This part carries the 48 V switchgear of a field robot above its batteries, outdoors. 10 a year.

Datum: midway between the two rear fixings; x to the right, y forward, in mm.

- It rests on two 30 mm wide tubes along x = ±210 and a cross tube at y = -35. Fixings: 4.8 mm tapping screws at (±210, 0) and (±210, 152).
- A 50 mm square mast stands against the left tube's outer face, x = -225, from y = 100 to 150.
- Units, each on two M4 screws from below, at centre ± offset:
  - bus box (-135, 110) ± (35, 40)
  - fuse box (125, -8) ± (55, 0)
  - contactor (70, 125) ± (22, 22)
  - isolator (20, 45) ± (20, 20)
  - charging socket (-90, -13) ± (35, 0)
  - converter fuse (-55, 40) ± (15, 5)
  - precharge relay (162, 125) ± (25, 15)
- Leads pass through 32 mm grommets at (165, 65), (-45, 120) and (-45, 80).
- The units weigh 2 kg; a hand may pull the charging socket upward with 100 N.

Everything here fastens to one plane, so a flat sheet does the job without a fold. The upward pull sets the thickness. Taken at mid-span of the 420 mm between the side tubes, 100 N bows a 3 mm sheet by about 4 mm, at 29 MPa; a 2 mm one would bow by 14. The grommets suit 3 mm as well.

I choose 5052-H32, which stands weather well, and powder coat it black. The outline is 448 x 240 mm with 6 mm corners: it covers the side tubes almost to their outer faces.

All holes are laser-cut with the outline, so the 14 unit holes come out in place without a jig. They are 4.5 mm for M4, and the four frame holes 6.5 mm, which gives the tapping screws room for the frame's welding errors.

The model, in FreeCAD:

```python
"""Power panel. The origin lies 520 mm forward of the brief's datum, at mid-thickness."""

import FreeCAD as App
import Part
from FreeCAD import Vector

M4 = 4.5
CAGE_X = 210
SHEET_T = 3
PANEL_Y = (-590, -350)
PANEL_SCREW_Y, PANEL_GROMMETS = (-520, -368), [(165, -455), (-45, -400), (-45, -440)]
GROMMET_HOLE = 32
UNITS = {
    "Imaging computer": (150, 220, 100),
    "Router": (120, 100, 45),
    "Converter": (70, 160, 85),
    "Bus box": (90, 100, 60),
    "Fuse box": (130, 70, 50),
    "Converter fuse": (50, 30, 25),
    "Contactor": (64, 64, 95),
    "Precharge relay": (70, 50, 40),
    "Isolator": (60, 60, 45),
    "Battery plug": (90, 60, 42),
    "Navigation computer": (140, 108, 70),
    "Satellite receiver": (110, 70, 35),
    "Radio stop receiver": (110, 70, 35),
    "Safety relay": (110, 40, 45),
    "Inertial sensor": (110, 40, 25),
    "Boom inertial sensor": (110, 40, 25),
    "Camera switch": (180, 70, 45),
}
UNIT_EDGE = 10  # from a unit's side to its screws
ON_PANEL = [("Bus box", (-135, -410)), ("Fuse box", (125, -528)), ("Contactor", (70, -395)), ("Isolator", (20, -475)), ("Battery plug", (-90, -533)),
            ("Converter fuse", (-55, -480)), ("Precharge relay", (162, -395))]


def oblong(x0, x1, y0, y1, radius):
    """A sheet with the outline of a rounded rectangle."""
    sheet = Part.makeBox(x1 - x0, y1 - y0, SHEET_T, Vector(x0, y0, -SHEET_T / 2))
    return sheet.makeFillet(radius, [e for e in sheet.Edges if e.BoundBox.ZLength > SHEET_T / 2])


def square_of(width, depth, centre=(0, 0)):
    """Four points on a rectangle."""
    return [(centre[0] + i * width / 2, centre[1] + j * depth / 2) for i in (-1, 1) for j in (-1, 1)]


def unit_screws(name, centre=(0, 0)):
    """The fixing holes of an electrical unit: four on a computer, two across a diagonal on the others, two in line on those over the rear cross tube."""
    width, depth, _ = UNITS[name]
    depth = 2 * UNIT_EDGE if name in ("Fuse box", "Battery plug") else depth
    four = square_of(width - 2 * UNIT_EDGE, depth - 2 * UNIT_EDGE, centre)
    return four if "computer" in name else four[::3]


def holes(points, diameter):
    """Through holes along Z."""
    return [Part.makeCylinder(diameter / 2, SHEET_T + 2, Vector(x, y, -SHEET_T / 2 - 1)) for x, y in points]


panel = oblong(-CAGE_X - 14, CAGE_X + 14, *PANEL_Y, 6)
panel = panel.cut(
    holes([(x, y) for x in (-CAGE_X, CAGE_X) for y in PANEL_SCREW_Y], 6.5)
    + holes([p for name, at in ON_PANEL for p in unit_screws(name, at)], M4)
    + holes(PANEL_GROMMETS, GROMMET_HOLE)
)

result = panel
Part.show(result)
```
